Beside the electronics of a small racing drone, four posts hold up the top plate that carries the battery. Each post stands on an M3 nut, through which a bolt end projects 5.6 mm upward, and reaches the underside of the plate 20.6 mm above that nut; an M3 screw comes down through the plate and enters the post by 6 mm. In a hard pull-out one post may see up to 25 N, pushing or pulling, and the yearly need is 2,000.

The length is fixed at 20.6 mm, and both ends need an M3 female thread. Hexagon bar gives flats to hold while the screws are tightened, so the post is turned from 6061-T6 bar, 4.8 mm across flats, then tapped and anodised black.

Round the thread, 12.9 mm² of metal is left, so 25 N means only 2 MPa. The thread's wall sets the width, not the load: 0.9 mm remains at the flats.

Each end is drilled 8.5 mm deep and threaded for 7.5 mm. The longer screw enters 6 mm, so neither bottoms before it clamps. The two holes leave 3.6 mm of solid metal in the middle, which keeps the screws apart.

The model, in CadQuery:

```python
"""Short standoff."""

import math

import cadquery as cq

M3 = 3
M3_PITCH = 0.5
BUTTON_H = 1.65
NUT_H = 2.4
NUT_WASHER_T = 0.5
BOTTOM_T = 3
ARM_T = 4
BOARD_T = 2
BODY_GAP = 30
INSULATOR_T = 0.5  # polyester sheet between the board and the arms, which conduct
BOTTOM_Z = BUTTON_H
ARM_Z = BOTTOM_Z + BOTTOM_T
ARM_TOP = ARM_Z + ARM_T
BOARD_Z = ARM_TOP + INSULATOR_T
BOARD_TOP = BOARD_Z + BOARD_T
NUT_Z = BOARD_TOP + NUT_WASHER_T
STANDOFF_Z = NUT_Z + NUT_H
TOP_Z = ARM_Z + BODY_GAP
STANDOFF_AF = 4.8
STANDOFF_THREAD, STANDOFF_DRILLED = 7.5, 8.5
SHORT_STANDOFF = TOP_Z - STANDOFF_Z
length = SHORT_STANDOFF

post = (
    cq.Workplane("XY")
    .polygon(6, STANDOFF_AF / math.cos(math.pi / 6))
    .extrude(length)
    .faces(">Z")
    .workplane()
    .cboreHole(M3 - M3_PITCH, M3, STANDOFF_THREAD, STANDOFF_DRILLED)
    .faces("<Z")
    .workplane()
    .cboreHole(M3 - M3_PITCH, M3, STANDOFF_THREAD, STANDOFF_DRILLED)
)

result = post
```
